A 15.5 kg hinged lid is pushed open by gas springs. This link joins a fixed pin on the case to a pin on the lid, ends the lid's swing and keeps it open in wind.

- Both pins are 5.95 mm in diameter, with 6.5 mm of length for the link.
- Distance between pins: 99.1 mm with the lid shut, 170.2 at 77°, 174.1 to 174.4 at 82°, where the lid must stop.
- Free movement up to 77°. Beyond that the springs alone must bring it into the lock.
- Locked, it resists 950 N pushing the pins together; a few degrees of give are allowed.
- At the stop it takes 1.35 kN of pull.
- Release: one hand eases the lid, the other pushes the link sideways.
- With the lid shut, nothing on the side toward the deck more than 8.5 mm from the line through the pins.
- Locked, it leans toward the hinge past the case's rim. The rim's edge is 12 mm from the fixed pin on that side, 27 to 29 above it; the gasket on the rim is 12.5 mm from the pin and reaches 38 above it.
- Damp air; 50 a year.

A flat link with a slot does the free part of the swing, so I need only add a catch at its end. The slot is 6.3 mm wide and starts 2 mm short of the shut position, so the lid never rests on it.

At 170 mm the slot turns into a ramp, 4 mm along and 6 across. The springs drive the pin up it and the link swings aside by itself. If wind pushes the lid back, the pin slides 5 mm into a seat whose wall leans back 1 mm over the 6. The push then draws the pin in rather than out. The lid gives about 6° before it holds.

The pocket bulges away from the deck; the other edge stays 7 mm from the pin line. Locked, that edge clears the gasket by just over 1 mm, so the link can't grow wider there. Walls of 3.85 x 4.76 mm carry 1.35 kN at 74 MPa even if one takes it all, against about 190 MPa yield in 5052. The hooked end bends as well, and there 5052 is too weak. The wall on the pocket's side takes about 1.1 kN of the pull, and the pocket's outer wall stands 6 mm off that line: 6.6 N m. Even if the two walls share it equally, 3.3 N m on a 3.85 x 4.76 mm section is 280 MPa, or 340 with the pull, so a hook of 5052 would yield. I therefore make the link of 7075-T6 of the same thickness, with about 500 MPa yield. If one wall took all 6.6 N m, its edges would yield even so, but the whole section gives way only at about 8.8 N m. I still want a proof pull.

A water jet cuts the whole shape from 7075-T6 plate, without heating its edges. Tumbling then smooths the slot for the pin, and anodising guards the link against the damp.

The model, in CadQuery:

```python
"""Locking stay, of 7075-T6 plate: water-jet cut, tumbled and anodised. In 5052 its hook would yield."""

import math
import cadquery as cq

LID = 1000
HINGE_T = 1
HINGE_PIN = 2
HINGE_KNUCKLE = HINGE_PIN + 2 * HINGE_T
HINGE_AT = cq.Vector(-LID / 2 - HINGE_KNUCKLE / 2, 0, 183.5)
LID_OPEN = 77
STAY_W, STAY_T, STAY_SLOT, STAY_SPARE = 14, 4.76, 6.3, 2
STAY_FOOT, STAY_HEAD = cq.Vector(-453, 0, 153), cq.Vector(-355, 0, 168)  # the case's pin, and the lid's with the lid shut; the link's tail then passes under the deck, and locked it stands clear of the rim and its gasket
STAY_SHUT = (STAY_HEAD - STAY_FOOT).Length
HEAD_OPEN = cq.Location(HINGE_AT, cq.Vector(0, 1, 0), -LID_OPEN) * cq.Location(STAY_HEAD - HINGE_AT)
STAY_OPEN = (cq.Vector(*HEAD_OPEN.toTuple()[0]) - STAY_FOOT).Length
BUSH_D = 5.95
STAY_RAMP, STAY_HOOK = (4, 6), 1  # along and across the slot; the seat's undercut
STAY_RAMP_START = STAY_OPEN - (STAY_SLOT - BUSH_D) / 2 * math.hypot(*STAY_RAMP) / STAY_RAMP[1]


def stay_outline(end):
    """It turns on the case's fixed pin, at the origin; the lid's pin runs in its slot as far as end."""
    start = STAY_SHUT - STAY_SPARE
    openings = (
        cq.Workplane("XY")
        .circle(STAY_SLOT / 2)
        .moveTo((start + end) / 2, 0)
        .slot2D(end - start + STAY_SLOT, STAY_SLOT)
        .extrude(STAY_T)
    )
    return (
        cq.Workplane("XY")
        .moveTo(end / 2, 0)
        .slot2D(end + STAY_W, STAY_W)
        .extrude(STAY_T)
        .union(stay_pocket(STAY_W / 2))
        .cut(openings)
    )


def stay_pocket(by):
    """Round the way of the pin's centre: up the ramp, and back into the seat."""
    along, across = STAY_RAMP
    return (
        cq.Workplane("XY", origin=(STAY_RAMP_START, 0, 0))
        .polyline([(0, 0), (along, across), (-STAY_HOOK, across)])
        .close()
        .offset2D(by)
        .extrude(STAY_T)
    )


stay = stay_outline(STAY_RAMP_START).cut(stay_pocket(STAY_SLOT / 2))

result = stay
```
